- Joins the feet of two guide shafts to a turning tool shaft, so that the three share side loads. It rises and falls with them by 210 mm.
- Datum: tool shaft's axis, plate's upper face z = 0.
- Tool shaft bearing: 47 × 12 mm, lower face at z = −4. A housing holds it from above with four M5 screws at (±23, ±23).
- Guide shafts: 19.97 mm, feet at (103, ±107), z = −3, each with an M8 thread in its end. Bushings above set their exact line.
- Load: 2060 N sideways on the tool shaft at z = −58.
- Room: a clamp collar, 42 across, turns below z = −13. A folding arm comes as near as the line from (60, 153) to (140, 104), and its mirror image.
- 400 a year, indoors.

The plate needs stiffness in its own plane and little mass, as it moves with every lift. I cut its outline by laser from 6061 plate, then mill the seats in one clamping so that they keep their distances.

- It is 12 mm thick, which leaves 1 mm above the turning collar.
- The outline widens from the tool shaft to the guides. Its corners there have 14 mm radii; that keeps them about 3 mm clear of the folding arm.
- The bearing sits 4 mm deep on a shoulder 3 mm wide.
- The guides' sockets are 20.5 mm for 19.97 mm shafts. The feet can then settle where the bushings lead them before the screws are tightened.
- Each M8 head sinks 4.6 mm into the underside, with 4.4 mm of plate left to clamp.
- In dry indoor air the bare aluminium needs no coating.

The model, in FreeCAD:

```python
"""Tie plate. Here z = 0 is its underside; the upper face, the brief's z = 0, lies at z = 12."""

import FreeCAD as App
import Part
from FreeCAD import Vector


def both_sides(*points):
    return [(x, side * y) for x, y in points for side in (1, -1)]


def four(x, y):
    return both_sides((x, y), (-x, y))


def symmetric(*half):
    """The corners (x, y, radius) of an outline, from those of its +y half."""
    return [*half, *((x, -y, r) for x, y, r in reversed(half) if y)]


CLEAR = {3: 3.4, 4: 4.5, 5: 5.5, 6: 6.6, 8: 9}
LEAD_IN = 0.5
GUIDES = both_sides((103, 107))
GUIDE_SOCKET = 3
TIE_SOCKET_D, TIE_COUNTERBORE = 20.5, (15, 4.6)  # the guides' feet are tightened where the bushings lead them
TIE_T = 12
TIE_SCREWS = four(23, 23)
TIE = symmetric((117, 121, 14), (76, 121, 14), (-42, 28, 10))
TIE_BEARING_D, BEARING_SINK, BEARING_LIP = 47, 4, 41  # 6005


def prism(corners, height):
    """A polygon with the radius given at each corner, extruded upwards."""
    points = [Vector(x, y, 0) for x, y, r in corners]
    solid = Part.Face(Part.makePolygon(points + points[:1])).extrude(Vector(0, 0, height))
    for x, y, r in corners:
        middle = Vector(x, y, height / 2)
        edges = [e for e in solid.Edges if e.CenterOfMass.distanceToPoint(middle) < 0.001]
        solid = solid.makeFillet(r, edges)
    return solid


def bored(solid, points, d, depth, lead_in=0, z=0, under=False):
    """Flat-bottomed bores in a face that looks up, or down."""
    inward = Vector(0, 0, 1 if under else -1)
    for x, y in points:
        place = Vector(x, y, z)
        solid = solid.cut(Part.makeCylinder(d / 2, depth, place, inward))
        if lead_in:
            solid = solid.cut(Part.makeCone(d / 2 + lead_in, d / 2 - lead_in, 2 * lead_in, place, inward))
    return solid


plate = prism(TIE, TIE_T)
plate = bored(plate, [(0, 0)], TIE_BEARING_D, BEARING_SINK, LEAD_IN, z=TIE_T)
plate = bored(plate, [(0, 0)], BEARING_LIP, TIE_T, z=TIE_T)
plate = bored(plate, GUIDES, TIE_SOCKET_D, GUIDE_SOCKET, LEAD_IN, z=TIE_T)
plate = bored(plate, GUIDES, CLEAR[8], TIE_T, under=True)
plate = bored(plate, GUIDES, *TIE_COUNTERBORE, under=True)
plate = bored(plate, TIE_SCREWS, 5, TIE_T, z=TIE_T)

result = plate.removeSplitter()
Part.show(result)
```
